Design the front cover for the upper body of a 1.3 m indoor robot, 60 a year. Heights are from the floor; y runs forward from the joint with the rear cover, which has the same outline.

- Below, it meets a skirt about 450 across at height 294. The head starts at 1,030.
- It encloses a shoulder frame 228 wide, 806 to 932 high.
- The arm brackets turn in the joint plane at 904 and sweep 58 across.
- Parts that stand in the front, on the centre line: a scanner housing 110 wide, from 345 to 436, corners R48 above and R14 below; a code reader's frame 82 x 20, R8, at 604; the screen's collar 72 x 59, R10, at 920.
- A loudspeaker behind an 88 mm duct at 497 must be heard.
- A 20 mm microphone sits at y 76, height 998, facing 57° up.

People touch and bump it. Stay within y 250.

The cover is about 728 tall and only 60 are needed a year, so I vacuum form it in ABS, with a wall of about 3 mm. The sheet stretches to about 1.8 times the area it covers, which would thin 3 mm sheet to about 1.7, so I start from 6 mm sheet. The rear cover has the same outline, so one tool serves both and makes 120 halves.

Forming needs draft. The half stops 5 short of its widest line, and the flat chest sides lean about 1.4°, so it lifts off the tool. The edge ends 0.2 short of the joint plane, which leaves a 0.4 gap between the covers.

All openings are cut afterwards. Those for the scanner housing, reader frame and collar are 0.5 larger all round than the parts in them. The arm holes are 62 across, half in each cover, and clear the turning bracket by 2.

For the loudspeaker I drill 109 holes of 3 mm in six rings round a centre hole. They fit in an 85 mm circle, inside the 88 mm duct. The microphone gets a 20.2 hole square to the sloping top of the chest.

CAD program (CadQuery, mm):

```python
"""Front torso. It is drawn as a rear half, like the cover it shares its tool with: forward is -Y here, and Z is the height from the floor. Turn it half round about Z to fit it."""

import math
import cadquery as cq


def sin(a):
    return math.sin(math.radians(a))


def cos(a):
    return math.cos(math.radians(a))


def tan(a):
    return math.tan(math.radians(a))


def circle_of(d, count, start=0):
    return [(d / 2 * cos(start + 360 * k / count), d / 2 * sin(start + 360 * k / count)) for k in range(count)]


def four(x, y):
    return [(x, y), (-x, y), (-x, -y), (x, -y)]


Z = cq.Vector(0, 0, 1)
SHELL = 3
SEAM = 0.2
SHELL_SHIFT, SHELL_LEAN = 5, 0.025  # each half ends short of its widest line, for draft
DRUM_R = 251
JOINT_Z = 294  # skirt and torso are formed apart and meet in the groove over the drum
BELLY_R, BELLY_Z, BELLY_LOW, BELLY_HIGH = 203, 352, 20, 31.5
DRESS = [(40, 8, 0), (227, 18, 0), (DRUM_R, 38, 26), (DRUM_R, 270, 30), (BELLY_R + 61 * tan(BELLY_LOW), BELLY_Z - 61, 20),
         (BELLY_R, BELLY_Z, BELLY_R * cos((BELLY_HIGH - BELLY_LOW) / 2) / cos((BELLY_HIGH + BELLY_LOW) / 2)),
         (BELLY_R - 118 * tan(BELLY_HIGH), BELLY_Z + 118, 220), (107, 615, 800), (119, 780, 0)]  # radius, height, fillet
CHEST = [(636, 66, 100, 2.2), (662, 86, 123, 2.3), (682, 97, 133, 2.4), (705, 107, 138, 2.5), (732, 122, 140, 2.6), (764, 140, 141, 2.8), (795, 152, 141, 3),
         (830, 159, 141, 3), (880, 161, 141, 3), (920, 161, 136, 3), (952, 160, 123, 3), (970, 157, 111, 3), (985, 151, 98, 2.9), (999, 136, 80, 2.7),
         (1010, 104, 59, 2.4), (1017, 68, 38, 2.2), (1021, 30, 17, 2), (1022, 7, 3.5, 2)]
LIP, LIP_AT, LIP_TILT = [(55, -62, 0), (56, -35, 20), (76, 0, 9), (50, 18, 14), (40, 48, 0)], (0, -77, 672), 22  # its blends run out toward its ends
GRILLE_HOLE, GRILLE_FIRST, GRILLE_STEP, GRILLE_RINGS = 3, 8.5, 6.5, (8, 12, 16, 20, 24, 28)
GRILLE = [(0, 0), *(p for k, count in enumerate(GRILLE_RINGS) for p in circle_of(2 * (GRILLE_FIRST + k * GRILLE_STEP), count))]
SPEAKER_Z = 497
ARM_HOLE_D = 62
OPENING_GAP = 0.5
MIC_AT, MIC_RISE, MIC_D = (0, -76, 998.3), 57, 20
READER_Z = 604
READER_BEZEL = (0, READER_Z, 82, 20, 8)
SLEEVE = (0, 920, 72, 59, 10)
POD_W = 110
POD_Z = 345
POD_TOP_Z = 436
POD_ROUND = 48
POD_CHIN = 14
SHOULDER_Z = 904


def outline(corners):
    """A closed outline through corners (u, v) or (u, v, fillet radius)."""
    sketch = cq.Sketch().face(cq.Wire.makePolygon([cq.Vector(*c[:2]) for c in corners], close=True))
    for corner in corners:
        if len(corner) > 2 and corner[2]:
            sketch = sketch.reset().vertices(cq.NearestToPointSelector((corner[0], corner[1], 0))).fillet(corner[2])
    return sketch.reset()


def spun(corners):
    """A body of revolution about Z from its corners (radius, height)."""
    return cq.Workplane("YZ").placeSketch(outline(corners)).revolve(360, (0, 0, 0), (0, 1, 0))


def flowing(rows, step):
    """Rows at even steps, on curves that pass through the given ones and never overshoot them."""
    runs = [math.hypot(b[0] - a[0], max(abs(b[1] - a[1]), abs(b[2] - a[2]))) for a, b in zip(rows, rows[1:])]
    rates = [[(v - u) / h for u, v in zip(a, b)] for a, b, h in zip(rows, rows[1:], runs)]
    slopes = [rates[0], *([2 * p * q / (p + q) if p * q > 0 else 0 for p, q in zip(a, b)] for a, b in zip(rates, rates[1:])), rates[-1]]
    out, count = [], max(round(sum(runs) / step), 6)
    for i in range(count + 1):
        s, k = i * sum(runs) / count, 0
        while k < len(runs) - 1 and s > runs[k]:
            s, k = s - runs[k], k + 1
        t, h = s / runs[k], runs[k]
        out.append([(1 + 2 * t) * (1 - t) ** 2 * a + t * (1 - t) ** 2 * h * p + t * t * (3 - 2 * t) * b + t * t * (t - 1) * h * q
                    for a, b, p, q in zip(rows[k], rows[k + 1], slopes[k], slopes[k + 1])])
    return out


def skin(rows, wall=0, step=12, around=24, lean=0, seam=180):
    """A smooth solid along Z through rows. With wall: the room inside, a true offset."""
    rings, turns = [], [seam + 360 * k / around for k in range(around)]
    for z, a, b, n in flowing(rows, step):
        full = [(abs(cos(t)) ** n + abs(sin(t)) ** n) ** (-1 / n) for t in turns]
        rings.append([cq.Vector((a + lean * b * f * sin(t)) * f * cos(t), b * f * sin(t), z) for t, f in zip(turns, full)])
    wires, last = [], len(rings) - 1
    for i, ring in enumerate(rings):
        above, below = rings[min(i + 1, last)], rings[max(i - 1, 0)]
        points = [p - (ring[(k + 1) % around] - ring[k - 1]).cross(above[k] - below[k]).normalized() * wall for k, p in enumerate(ring)]
        if i in (0, last):
            level = sum(q.z for q in points) / around
            points = [cq.Vector(p.x, p.y, level) for p in points]
        wires.append(cq.Wire.assembleEdges([cq.Edge.makeSpline(points, periodic=True, parameters=list(range(around + 1)))]))
    return cq.Workplane(obj=cq.Solid.makeLoft(wires))


def inset(corners, wall):
    """A half outline (radius, height, fillet), moved inward by wall and closed on the axis."""
    points = [cq.Vector(0, corners[0][1]), *(cq.Vector(*c[:2]) for c in corners), cq.Vector(0, corners[-1][1])]
    ways = [(b - a).normalized() for a, b in zip(points, points[1:])]
    moved = [(p + Z.cross(a + b) * (wall / (1 + a.dot(b))), c[2] and c[2] - math.copysign(wall, a.cross(b).z)) for p, a, b, c in zip(points[1:], ways, ways[1:], corners)]
    return [(0, corners[0][1] + wall), *((p.x, p.y, r) for p, r in moved), (0, corners[-1][1] - wall)]


def opening(shape, grow=0):
    x, z, w, h, r = shape
    return outline([(x + u, z + v, r + grow) for u, v in four(w / 2 + grow, h / 2 + grow)])


def torso(wall):
    dress = spun(inset(DRESS, wall))
    chest = skin(CHEST, wall, 14, 32, SHELL_LEAN, 90)
    lip = spun(inset(LIP, wall)).rotate((0, 0, 0), (1, 0, 0), LIP_TILT).translate(LIP_AT)
    shift = (0, SHELL_SHIFT, 0)
    return dress.translate(shift).union(chest.translate(shift)).union(lip.translate(shift))


def shell_blank(body, bottom, top):
    half = cq.Workplane("XY", origin=(-300, -300, bottom)).box(600, 300 - SEAM, top - bottom, centered=False)
    return body(0).intersect(half).cut(body(SHELL))


def pod_outline(grow=0):
    half, low, top = POD_W / 2 + grow, POD_Z - grow, POD_TOP_Z + grow
    return outline([(half, low, POD_CHIN + grow), (half, top, POD_ROUND + grow), (-half, top, POD_ROUND + grow), (-half, low, POD_CHIN + grow)])


def front_torso_openings():
    return [pod_outline(OPENING_GAP), opening(SLEEVE, OPENING_GAP), opening(READER_BEZEL, OPENING_GAP)]


shell = shell_blank(torso, JOINT_Z + SEAM, 1100)
for face in front_torso_openings():
    shell = shell.cut(cq.Workplane("XZ", origin=(0, -40, 0)).placeSketch(face).extrude(260))

arm_holes = cq.Workplane("YZ", origin=(-200, 0, SHOULDER_Z)).circle(ARM_HOLE_D / 2).extrude(400)
mic_plane = cq.Plane(origin=MIC_AT, xDir=(1, 0, 0), normal=(0, -cos(MIC_RISE), sin(MIC_RISE)))
mic_hole = cq.Workplane(mic_plane).workplane(offset=-10).circle((MIC_D + 0.2) / 2).extrude(15)
grille = cq.Workplane("XZ", origin=(0, -90, SPEAKER_Z)).pushPoints(GRILLE).circle(GRILLE_HOLE / 2).extrude(60)

result = shell.cut(arm_holes).cut(mic_hole).cut(grille)
```
